A ceiling-hung robot's turret carries two servo motors, which need a removable cover against carton dust and hands. From the centre of the ceiling face, x runs forward, y sideways and z down. The turret's wall closes the cover at y = 40, with M5 threads at y = 32 and x/z −113/394, −95/545, 167/550 and 199/347. One 90 mm square motor stands at x 0, y −78, from z 333 to 523; the other lies at x 150, z 450 and ends at y −166. Their plugs add 24 mm toward −x.

The turret's 216 mm flange widens to 226 mm at the wall and reaches z 320, its screw heads z 326. A motor boss 114 mm wide runs out to y −131 and z 338, and a stop boss fills x 108 to 162, y 9 to 40, up to z 319. Behind, the elbow sweeps past 282 mm from the second motor's axis, its screw heads at 280.2 mm at y = 32. The cover carries no load; 400 are needed a year.

The cover only has to enclose, and 400 a year would hardly pay for an injection mould. I vacuum form it from 6 mm ABS sheet over one tool. Clamped 60 mm clear of the mouth, the sheet is drawn to about twice its area, which leaves a wall of 3 mm on average. The side band leans 2.5°, so the shell leaves the tool and later slides off sideways over the motors.

The flat face lies at y = −175. Its inside is at −172, 6 mm beyond the longer-reaching motor. A chamfer joins face and band, with rounded creases. The rear is a broad arc. Left whole, it would reach 280.5 mm from the second motor's axis, 1.5 mm short of the elbow, but at y = 32, where the screw heads pass, it would reach 280.2 mm as they do, and they would rub. So between z 420 and 502 it is drawn in to 278 mm from that axis, which leaves the heads 2 mm. This patch leans 1.25°, so that it still leaves the tool, and runs out into the band before the chamfer.

The rim stops 0.5 mm short of the turret wall, so it cannot bear on it before the screws are in. A notch milled up to z = 346 clears the motor boss, and keeps within 61 mm either side of x = 0. A wider one clears the flange and stops at z = 328, 2 mm above the screw heads. One wide notch up to z = 346 would leave an opening above the flange at the rear, 26 mm high and some 120 mm long, that lets in hands and dust. Soft foam strips fill the slits that are left: 15 mm thick on top of the flange at the rear, where 8 to 13 mm stay open below the hood's edge, and 8 mm thick round the rest of flange and boss. A small one up to z = 322 clears the stop boss. Four 5.5 mm holes, drilled in a jig, take the M5 screws square to the leaning wall.

The part in FreeCAD (millimetres):

```python
"""Turret hood."""

import math
import FreeCAD as App
import Part
from FreeCAD import Vector

CLEAR = {3: 3.4, 4: 4.5, 5: 5.5, 6: 6.6, 8: 9, 10: 11, 16: 18}


def point(axis, level, u, v):
    return Vector(*{"x": (level, u, v), "y": (u, level, v), "z": (u, v, level)}[axis])


def rectangle(u0, u1, v0, v1, radius=0):
    return [(u0, v0, radius), (u1, v0, radius), (u1, v1, radius), (u0, v1, radius)]


def both_u(half):
    return half + [(-c[0], *c[1:]) for c in reversed(half)]


def neighbours(corners):
    """Each corner with its radius, the ways to the corners before and after it, and half the angle between them."""
    for before, this, after in zip(corners[-1:] + corners[:-1], corners, corners[1:] + corners[:1]):
        here = Vector(this[0], this[1], 0)
        back = (Vector(before[0], before[1], 0) - here).normalize()
        ahead = (Vector(after[0], after[1], 0) - here).normalize()
        yield here, this[2] if len(this) > 2 else 0, back, ahead, back.getAngle(ahead) / 2


def inset(corners, amount):
    sense = sum(a[0] * b[1] - a[1] * b[0] for a, b in zip(corners, corners[1:] + corners[:1]))
    moved = []
    for here, radius, back, ahead, half in neighbours(corners):
        step = amount if ahead.cross(back).z * sense > 0 else -amount
        corner = here + (back + ahead).normalize() * (step / math.sin(half))
        moved.append((corner.x, corner.y, max(radius - step, 0.5) if radius else 0))
    return moved


def outline(corners, axis="z", level=0):
    arcs = []
    for here, radius, back, ahead, half in neighbours(corners):
        reach, crown = radius / math.tan(half), radius / math.sin(half) - radius
        arcs.append([point(axis, level, p.x, p.y) for p in (here + back * reach, here + (back + ahead).normalize() * crown, here + ahead * reach)])
    edges = []
    for arc, following in zip(arcs, arcs[1:] + arcs[:1]):
        if (arc[2] - arc[0]).Length > 1e-6:
            edges.append(Part.Arc(*arc).toShape())
        edges.append(Part.LineSegment(arc[2], following[0]).toShape())
    return Part.Wire(edges)


def lofted(axis, *sections):
    """A ruled body through sections (level, corners)."""
    return Part.makeLoft([outline(corners, axis, level) for level, corners in sections], True, True)


def rim_places(corners, level, lean, *toward):
    """Places on a wall that stands on the outline, each nearest to a point outside; the wall leans in toward -y."""
    rim, places = outline(corners, "y", level), []
    for spot in toward:
        outside = point("y", level, *spot)
        foot = rim.distToShape(Part.Vertex(outside))[1][0][0]
        out = (outside - foot).normalize()
        places.append((foot, (out - Vector(0, math.tan(math.radians(lean)), 0)).normalize()))
    return places


def flat(level, corners, height):
    """A milled pocket, open toward -z: all metal inside the outline goes, from height below the level up to it."""
    return Part.Face(outline(corners, "z", level)).extrude(Vector(0, 0, -height))


def bolted(places, d, depth):
    return Part.makeCompound([Part.makeCylinder(CLEAR[d] / 2, depth + 0.5, foot - out * depth, out) for foot, out in places])


WALL = 40
HOOD_DRAFT, HOOD_WALL, HOOD_GAP = 2.5, 3, 0.5
TURRET_RIM = [(-66, 326, 30), (176, 304, 26), (268, 446, 128), (208, 551, 26), (-76, 571, 30), (-185, 462, 148)]
TURRET_HOOD_CREASE, TURRET_HOOD_END = -98, -175
TURRET_HOOD_FACE = [(-60, 357, 22), (184, 341, 22), (224, 448, 160), (204, 529, 22), (-54, 549, 22), (-90, 456, 200)]
HOOD_SCREW_Y = 32
SHOULDER, REAR_REACH, REAR_DRAFT = (150, 450), 278, 1.25  # the second motor's axis; the elbow's screw heads pass 280.2 from it
TURRET_HOOD_SCREWS = rim_places(inset(TURRET_RIM, (WALL - HOOD_SCREW_Y) * math.tan(math.radians(HOOD_DRAFT))), HOOD_SCREW_Y, HOOD_DRAFT, (-160, 372), (-120, 565), (170, 590), (225, 330))
TURRET_HOOD_CUTS = {
    "boss notch": flat(346, both_u([(61, 70), (58, -98), (56, -134, 26)]), 60),
    "flange notch": flat(328, both_u([(116, 70, 6), (110, -58, 90), (40, -112)]), 60),  # low, so that the rear stays closed
    "stopper notch": flat(322, rectangle(96, 165, 6, 70, 6), 30),
    "screws": bolted(TURRET_HOOD_SCREWS, 5, 6),
}


def between(a, b, t):
    """The section that lies the share t of the way from section a to b."""
    return a[0] + t * (b[0] - a[0]), [tuple(p + t * (q - p) for p, q in zip(c, d)) for c, d in zip(a[1], b[1])]


def blend(a, corner, b):
    return [between(between(a, corner, t), between(corner, b, t), t) for t in (0, 0.3, 0.6, 1)]


def hood_body(rim, crease, face, end, wall, past):
    """A drafted band, a chamfer and a flat face, their creases rounded; with a wall, the room inside, which runs past the rim."""
    lean, depth = math.tan(math.radians(HOOD_DRAFT)), crease - end
    mouth = (WALL + past, inset(rim, wall - past * lean))
    knee = (crease + 0.45 * wall, inset(rim, (WALL - crease) * lean + wall))
    brow = between((end + 0.6 * wall, inset(face, 0.9 * wall)), knee, 0.4 * wall / depth)
    soft = 6 - 0.65 * wall
    return lofted(
        "y",
        mouth,
        *blend(between(knee, mouth, soft / (WALL - crease)), knee, between(knee, brow, soft / depth)),
        *blend(between(brow, knee, soft / depth), brow, (brow[0], inset(brow[1], soft))),
    )


def turret_hood_body(wall=0, past=-HOOD_GAP):
    """The hood, or with a wall the room inside; its rear is drawn in where the elbow's screw heads pass."""
    start, end, reach = WALL + 5, TURRET_HOOD_END - 5, REAR_REACH - wall
    narrow = reach - (start - end) * math.tan(math.radians(REAR_DRAFT))
    bound = Part.makeCone(narrow, reach, start - end, point("y", end, *SHOULDER), Vector(0, 1, 0))
    return hood_body(TURRET_RIM, TURRET_HOOD_CREASE, TURRET_HOOD_FACE, TURRET_HOOD_END, wall, past).common(bound)


part = turret_hood_body().cut(turret_hood_body(HOOD_WALL, 2))
for tool in TURRET_HOOD_CUTS.values():
    part = part.cut(tool)

result = part
Part.show(result)
```
